- Carries one of the four lifting grips of a robot of up to 90 kg, at its rear corner. One stands on each side of the hull.
- Datum: lower fixing hole; x forward, z up. The part lies flat on the hull's side wall.
- Hull wall: M6 threads at (0, 0) and (-8, 50).
- A 20 mm cross bar joins the left and right arms at (-20, 120), held by an M8 screw through each arm.
- Grip: M8 screw at (-108, 122). The grip points outward, square to the wall, and the hand pulls about 51 mm out from the arm's face.
- Load: a quarter of the robot, doubled for a jerk, is 440 N upward at the hand.
- Outdoor use; 80 a year.

All four fixings lie in one plane, so a flat plate does the job: 8 mm 6061-T6, laser-cut, drilled and anodised, with no bends or welds.

The outline is a 24 mm wide band that runs up from the wall and turns back to the grip. I check the section through the upper M6 hole. There the 440 N bends the plate sideways with 440 × 55 = 24 Nm, about 130 MPa on the net section, and in its own plane with 44 Nm, about 58 MPa. Together that is about 190 MPa, under the alloy's yield of at least 240, even if the cross bar takes nothing.

The band's centre line rounds the corner at R24 and so cuts inside the cross bar's hole, leaving almost no metal outside it. A 28 mm round eye, blended in with R6, puts 9.5 mm back round the hole.

The part in CadQuery (millimetres):

```python
"""Rear handle arm, drawn flat: x forward, y up (the brief's z), from the robot's origin.
The brief's datum, the lower fixing hole, is at (-304, 135) here."""

from math import dist, tan
import cadquery as cq

CLEAR = {3: 3.4, 4: 4.5, 5: 5.5, 6: 6.6, 8: 9, 10: 10.5}
REAR_HANDLE = [(-304, 135), (-312, 185), (-324, 255), (-412, 257)]
HANDLE_T = 8


def holes(d, z0, z1, points):
    return cq.Workplane("XY", origin=(0, 0, z0)).pushPoints(points).circle(d / 2).extrude(z1 - z0)


def band(path, width):
    """A bar with round ends along a bent line."""
    points = [cq.Vector(x, y, 0) for x, y in path]
    ways = [(b - a).normalized() for a, b in zip(points, points[1:])]

    # the ends of the straight runs, with the bends' centreline radius equal to the width
    stops = [(points[0], ways[0])]
    for corner, before, after in zip(points[1:-1], ways, ways[1:]):
        setback = width * tan(before.getAngle(after) / 2)
        stops += [(corner - before * setback, before), (corner + after * setback, after)]
    stops.append((points[-1], ways[-1]))

    right = [(p.x + w.y * width / 2, p.y - w.x * width / 2) for p, w in stops]
    left = [(p.x - w.y * width / 2, p.y + w.x * width / 2) for p, w in stops]
    outline = right + left[::-1]

    # straight runs and tangent arcs take turns all the way round
    plan = cq.Workplane("XY").moveTo(*outline[0])
    for line_end, arc_end in zip(outline[1::2], outline[2::2] + outline[:1]):
        plan = plan.lineTo(*line_end).tangentArcPoint(arc_end, relative=False)
    return plan.close()


def is_kink(edge, centre, radius):
    """Whether an upright edge is where the circle meets the band, not the circle's own seam."""
    c = edge.Center()
    return abs(dist((c.x, c.y), centre) - radius) < 1e-4 and abs(c.y - centre[1]) > 1e-3


arm = (
    band(REAR_HANDLE, 24)
    .extrude(HANDLE_T)
    .union(cq.Workplane("XY").pushPoints([REAR_HANDLE[2]]).circle(14).extrude(HANDLE_T))
    .edges("|Z")
    .filter(lambda e: is_kink(e, REAR_HANDLE[2], 14))
    .fillet(6)
    .cut(holes(CLEAR[6], 0, HANDLE_T, REAR_HANDLE[:2]))
    .cut(holes(CLEAR[8], 0, HANDLE_T, REAR_HANDLE[2:]))
)

result = arm
```
